When a nut moves along a robot thumb, a pair of these parts, one on each side of the drive, ties it to a fixed heel and so bends the thumb.

Datum: the heel pin's axis; distances in mm.

- Heel pin: 2 mm, turning freely in a heel 13.2 wide. The pair must keep it from wandering out.
- Nut pin: 2 mm, fixed in the nut's slider, 60.4 from the heel pin. The part turns on it.
- Room at each side: between a drive housing 13 wide and a thumb shell 17 wide inside.
- At the nut pin, the shell's back wall is 3.9 from the pin's axis, with an inner corner radius of 4.
- Tension up to 60 N in each as the thumb bends; compression up to 60 N when the nut pushes the thumb open against an obstacle.
- Indoors, partly exposed, not painted.
- Two per hand; 6,000 a year.

A pull or push between two pins, with 2 mm of room at each side, asks for a flat strip. It is blanked from 1 mm stainless 304, which needs no coating, and both holes are reamed.

The bar is 3 mm wide, so 60 N make 20 MPa. At the nut's eye, the weakest section, about 2 mm² remain: 30 MPa.

Under a push the bar would buckle across its thickness. Its second moment of area is 3 × 1³ / 12 = 0.25 mm⁴; hinged at both ends, 60.4 mm apart, it buckles at π² × 193,000 × 0.25 / 60.4² = 130 N, about twice the load.

The two ends differ. At the heel the hole is 1.98 mm, a press fit, so the pair holds the loose pin between them. At the nut it is 2.03 mm and runs on the pin.

The heel's eye has a radius of 2.3 mm. The nut's eye has only 2 mm, because it travels in the rounded corner of the shell: lying 0.1 mm outside the heel's width, it clears that corner by 0.17 mm, and with 2.3 mm it would touch. Small fillets join bar and eyes.

The model, in CadQuery:

```python
"""Thumb link."""

import math
import cadquery as cq

PRESS, RUN = 1.98, 2.03  # holes for a pin: reamed tight, reamed to run
PUSH_LINK = 12
LINK_T = 1
LINK_W = 3
LINK_EYE = 2.3
HEEL_R = 8
BEND_R = 25.5
THUMB_OUT = 30
THUMB_ROD_Y = 3.3
THUMB_PIVOT, THUMB_FLEX, THUMB_CRANK = (16.3, 61.2), 12, (-10.2, -1.2)
THUMB_LINK_EYE = 2


def polar(r, angle):
    return r * math.cos(math.radians(angle)), r * math.sin(math.radians(angle))


def flexed(point, angle):
    """A point (y, z) turned toward the palm side."""
    c, s = polar(1, angle)
    return point[0] * c + point[1] * s, point[1] * c - point[0] * s


def rod_pin(crank, y):
    """The slider's pin, one push link below a crank pin."""
    return y, crank[1] - math.sqrt(PUSH_LINK**2 - (crank[0] - y) ** 2)


THUMB_CRANK_PIN = tuple(a + b for a, b in zip(THUMB_PIVOT, flexed(THUMB_CRANK, THUMB_FLEX)))
THUMB_ROD_PIN = rod_pin(THUMB_CRANK_PIN, THUMB_ROD_Y)
HEEL_PIN = flexed((BEND_R - HEEL_R, 0), THUMB_OUT)
THUMB_COUPLER = math.dist(HEEL_PIN, THUMB_ROD_PIN)


def link(length, *holes, eye=LINK_EYE):
    bar = (
        cq.Workplane("XY")
        .rect(length, LINK_W, centered=(False, True))
        .extrude(LINK_T)
        .union(cq.Workplane("XY").circle(LINK_EYE).extrude(LINK_T))
        .union(cq.Workplane("XY").center(length, 0).circle(eye).extrude(LINK_T))
        .edges("|Z")
        .filter(lambda e: 0 < e.Center().x < length)
        .fillet(2)
    )
    for x, d in zip((0, length), holes):
        bar = bar.faces(">Z").workplane(origin=(x, 0, 0)).hole(d)
    return bar


result = link(THUMB_COUPLER, PRESS, RUN, eye=THUMB_LINK_EYE)
```
